We have a gap to fill on a gripper's handle. An aluminium valve block, with a side face 48 mm deep and 56 mm high, has to stand 20 mm off a steel plate of 28 x 56 mm, flush with its front, top and bottom edges. The piece between them passes the hand's force from block to plate, at most 21 N m.

An M8 cap screw sits in the plate with its head in the gap, 13 mm across and 8 mm high. Its axis is 11 mm behind the front edge and 20 mm below the top. Two M5 screws run from the block through the gap into the plate, both 6 mm behind the front edge, 7 and 49 mm below the top. The hand carries its weight all day, indoors. Sixty a year.

A solid block clamped by the two M5 screws passes the load through its two faces, so a piece of flat bar does the job. I take 6061, about a third of steel's weight, because it hangs at the hand's end of the handle. It is sawn to 56 mm from bar 30 mm wide and 20 mm thick, the nearest stock size, and 2 mm is milled off one edge to bring the width to 28 mm; the thickness stays as bought. The footprint matches the plate; going on to the block's full 48 mm depth would add weight with nothing behind it to press on.

The M8 head needs room. A plain 14 mm hole right through clears it by 0.5 mm all round and is simpler than a blind pocket. It leaves 4 mm of metal to the front edge and about 4 mm to the nearer screw hole. The M5 screws pass through 5.5 mm holes. The piece is anodised black.

The model, in build123d:

```python
"""Valve spacer. x runs back from the front edge, y up from mid-height, z from the plate to the block."""

from build123d import *

M3 = (3, 0.5)
M4 = (4, 0.7)
M5 = (5, 0.8)
M6 = (6, 1)
M8 = (8, 1.25)
clearance = {M3: 3.4, M4: 4.5, M5: 5.5, M6: 6.6, M8: 9}
valve_h = 56
spacer_t = 20
spacer_d = 28
spacer_pocket = 14
valve_pivot = (11, 8)
valve_screws = [(6, -21), (6, 21)]

with BuildPart() as part:
    Box(spacer_d, valve_h, spacer_t, align=(Align.MIN, Align.CENTER, Align.MIN))
    with Locations(valve_pivot):
        Hole(spacer_pocket / 2)
    with Locations(*valve_screws):
        Hole(clearance[M5] / 2)

result = part.part
```
